- Keeps weed, and any ball of 12 mm or more, from a thruster's propeller at the outlet.
- Datum: the duct's outlet face, z inward.
- Duct bore: 68.2 mm across at z 0, 64.6 mm at z 4.8.
- Three struts at 60, 180 and 300°, 2.5 mm thick, from z 0 to 5.8. At each root stands a block 5.3 mm wide, reaching in to radius 28.8 mm, with a ledge at z 3.5 that faces inward. The ledge's roof rises from both side edges, at 55° to the axis, to z 4. Behind the ledge the land lies at radius 30.4 mm.
- The propeller's hub, 29.6 mm across, starts at z 6.8. Its nut reaches out to z −4.2.
- The jet, at 4.2 m/s, pushes outward with about 9 N.
- Up to 20 mm may stand out of the duct.
- Must go on and come off by hand, in sea water. 4,000 a year, from a mould without side actions.

Twelve vanes, four between neighbouring struts and 26° apart, let a ball of 10.2 mm through at most. A 29.2 mm dome in the middle covers the nut and continues the hub's outline. Notches in its edge pass the struts.

The guard is moulded in PC, which is tough enough for snap hooks. Each vane is 1.4 mm thick at z 3.3 and thins both ways, so the mould parts there.

Where a strut's root interrupts the rim, a bridge carries the rim across, with two prongs that straddle the root block. Their barbs lie 0.4 mm over the ledge with a 55° return face, so a firm pull frees them. I estimate that one fork holds about 60 N, well above the jet's 9 N; this is to be tested. The bridge's inner face stands back from the prongs, so the mould reaches the barbs without a slide.

The part in CadQuery (millimetres):

```python
"""Outlet guard."""

import math
import cadquery as cq

ARM_COUNT, ARM_START = 3, 60  # struts and clips
PLAY = 0.1  # a side, between mouldings that nest
STRUT_WIDEST = 3.5
LAND_HALF = 2.65
LAND_TOP = 30.4
GUARD_DEPTH, GUARD_PARTING = 4.8, 3.3
GUARD_RIM_OUTSIDE = [(33.8, 0), (32.9, 2.4), (32.2, GUARD_DEPTH)]
GUARD_RIM_INSIDE = [(32.75, 0), (31, GUARD_PARTING), (31.05, GUARD_DEPTH)]
DOME_R, DOME_HEIGHT, DOME_WALL = 14.6, 16.3, 2.4
DOME_NOTCH_MOUTH, DOME_NOTCH_END, DOME_NOTCH_DEPTH = 3.8, 1.9, 5.4
GUARD_VANE_LEVELS = [(0, 0.4, 14.3), (GUARD_PARTING, 0.7, DOME_R), (GUARD_DEPTH, 0.45, 14.55)]  # z, half thickness, dome radius
GUARD_VANE_ANGLES, GUARD_ROOT_FILLET = (21, 47, 73, 99), 1.2  # from a strut
CLIP_HALF, CLIP_GAP_HALF, CLIP_INNER, CLIP_OUTER = 4.7, 2.75, 28.7, 32.8
CLIP_TOP, CLIP_UNDERSIDE, CLIP_TIP, CLIP_CORNER = -2.2, -0.3, 5.3, 2.4
BARB, BARB_RETURN = 0.5, 55  # 0.4 over the ledge: a thumb on its bridge puts a clip on with about 70 N, and it holds about 60


def blade_plan(z, half, hub_r, tip_r, blend):
    """Plan of a radial blade at height z that runs into a round hub with a fillet on each side."""
    x = math.sqrt((hub_r + 0.8 * blend) ** 2 - (half + blend) ** 2)
    angle = math.atan2(half + blend, x)
    foot_x, foot_y = (hub_r - 0.2 * blend) * math.cos(angle), (hub_r - 0.2 * blend) * math.sin(angle)
    middle = math.radians(225) + angle / 2  # of the fillet's arc
    mid_x, mid_y = x + blend * math.cos(middle), half + blend + blend * math.sin(middle)
    return (
        cq.Workplane("XY", origin=(0, 0, z))
        .moveTo(x, half)
        .threePointArc((mid_x, mid_y), (foot_x, foot_y))
        .lineTo(hub_r - 0.6, 0)
        .lineTo(foot_x, -foot_y)
        .threePointArc((mid_x, -mid_y), (x, -half))
        .lineTo(tip_r, -half)
        .lineTo(tip_r, half)
        .close()
        .val()
    )


def barb_z(y):
    """Height of a barb's return ramp, which lies just behind the roof of the duct's ledge."""
    return STRUT_WIDEST + PLAY + (LAND_HALF - y) / math.tan(math.radians(BARB_RETURN))


def both_sides(half):
    """Points of a symmetrical outline, from those of its right half."""
    return half + [(-y, z) for y, z in reversed(half)]


def around(piece, start):
    """Copies of a piece, one for each arm."""
    return [piece.rotate((0, 0, 0), (0, 0, 1), start + i * 360 / ARM_COUNT) for i in range(ARM_COUNT)]


def bridge_relief():
    """The bridge's inner face stands back from the prongs, so that the mould reaches the barbs."""
    inner, outer = CLIP_GAP_HALF - BARB, CLIP_GAP_HALF + 0.1
    half = [(outer + 0.1, CLIP_TOP - 1), (outer, barb_z(outer)), (inner, barb_z(inner))]
    return (
        cq.Workplane("YZ", origin=(CLIP_INNER - 1, 0, 0))
        .polyline(both_sides(half))
        .close()
        .extrude(LAND_TOP - CLIP_INNER + 1)
    )


def clip_gap():
    """The way that a strut's root takes through the outlet guard's rim, between two barbs."""
    inner, start = CLIP_GAP_HALF - BARB, (CLIP_INNER - 1, 0, 0)
    foot, crest = barb_z(CLIP_GAP_HALF + 0.1) - 0.1, barb_z(inner) + 0.15
    half = [(CLIP_GAP_HALF, CLIP_UNDERSIDE), (CLIP_GAP_HALF + 0.08, GUARD_DEPTH - 0.5), (CLIP_GAP_HALF + 0.8, CLIP_TIP + 0.5)]
    gap = cq.Workplane("YZ", origin=start).polyline(both_sides(half)).close().extrude(8)
    barb = (
        cq.Workplane("YZ", origin=start)
        .polyline([(inner, foot), (CLIP_HALF, foot), (CLIP_HALF, CLIP_TIP), (CLIP_GAP_HALF, CLIP_TIP), (inner, crest)])
        .close()
        .extrude(LAND_TOP - PLAY - CLIP_INNER + 1)
    )
    return gap.cut(barb).cut(barb.mirror("XZ")).union(bridge_relief())


def clip():
    """The bridge that carries the rim across a strut, and its two prongs."""
    half = [(CLIP_HALF - 0.15, CLIP_TOP), (CLIP_HALF, GUARD_PARTING), (CLIP_HALF - 0.5, CLIP_TIP + 0.5)]
    bow = (
        cq.Workplane("YZ", origin=(CLIP_OUTER, 0, 0))
        .polyline(both_sides(half))
        .close()
        .extrude(-5)
        .edges("|X and <Z")
        .fillet(CLIP_CORNER)
        .faces(">X")
        .edges("not >Z")
        .fillet(1.3)
    )
    piece = (
        cq.Workplane("XZ")
        .polyline([
            (CLIP_INNER + 0.1, -0.8), (30.5, CLIP_TOP - 0.5), (CLIP_OUTER + 1, CLIP_TOP - 0.5), (CLIP_OUTER + 0.4, 0.3), (31.7, GUARD_PARTING + 0.7),
            (30.8, CLIP_TIP), (CLIP_INNER + 0.7, CLIP_TIP), (CLIP_INNER + 0.05, CLIP_TIP - 0.8), (CLIP_INNER, GUARD_PARTING),
        ])
        .close()
        .extrude(CLIP_HALF + 1, both=True)
    )
    return piece.intersect(bow)


def outlet_guard_blank():
    """The outlet guard before the gaps for the struts are cut."""
    dome = (
        cq.Workplane("XZ")
        .moveTo(0, GUARD_PARTING - DOME_HEIGHT)
        .ellipseArc(DOME_R, DOME_HEIGHT, -90, 0)
        .lineTo(DOME_R - 0.05, GUARD_DEPTH)
        .lineTo(0, GUARD_DEPTH)
        .close()
        .revolve(360, (0, 0, 0), (0, 1, 0))
    )
    # rim, which lies in the duct's diffuser
    rim = (
        cq.Workplane("XZ")
        .moveTo(*GUARD_RIM_OUTSIDE[0])
        .threePointArc(*GUARD_RIM_OUTSIDE[1:])
        .lineTo(*GUARD_RIM_INSIDE[2])
        .lineTo(*GUARD_RIM_INSIDE[1])
        .lineTo(*GUARD_RIM_INSIDE[0])
        .close()
        .revolve(360, (0, 0, 0), (0, 1, 0))
    )
    guard = dome.union(rim)
    vane = cq.Workplane(
        obj=cq.Solid.makeLoft([blade_plan(z, half, dome_r, 33.2 - z / 3, GUARD_ROOT_FILLET) for z, half, dome_r in GUARD_VANE_LEVELS], True)
    )
    for angle in GUARD_VANE_ANGLES:
        for blade in around(vane, ARM_START + angle):
            guard = guard.union(blade)
    for piece in around(clip(), ARM_START):
        guard = guard.union(piece)
    # hollow of the dome
    hollow_height = DOME_HEIGHT + GUARD_DEPTH + 0.5 - GUARD_PARTING - DOME_WALL
    hollow = (
        cq.Workplane("XZ")
        .moveTo(0, GUARD_DEPTH + 0.5 - hollow_height)
        .ellipseArc(DOME_R - DOME_WALL + 0.2, hollow_height, -90, 0)
        .lineTo(0, GUARD_DEPTH + 0.5)
        .close()
        .revolve(360, (0, 0, 0), (0, 1, 0))
    )
    return guard.cut(hollow)


def dome_notch():
    end = GUARD_DEPTH - DOME_NOTCH_DEPTH + DOME_NOTCH_END / 2
    return (
        cq.Workplane("YZ", origin=(DOME_R - 4, 0, 0))
        .moveTo(-DOME_NOTCH_END / 2, end - 0.2)
        .threePointArc((0, end - DOME_NOTCH_END / 2), (DOME_NOTCH_END / 2, end - 0.2))
        .lineTo(DOME_NOTCH_MOUTH / 2, GUARD_DEPTH + 0.2)
        .lineTo(-DOME_NOTCH_MOUTH / 2, GUARD_DEPTH + 0.2)
        .close()
        .extrude(5)
    )


def make_outlet_guard():
    guard = outlet_guard_blank()
    for tool in around(dome_notch(), ARM_START) + around(clip_gap(), ARM_START):
        guard = guard.cut(tool)
    return guard


result = make_outlet_guard()
```
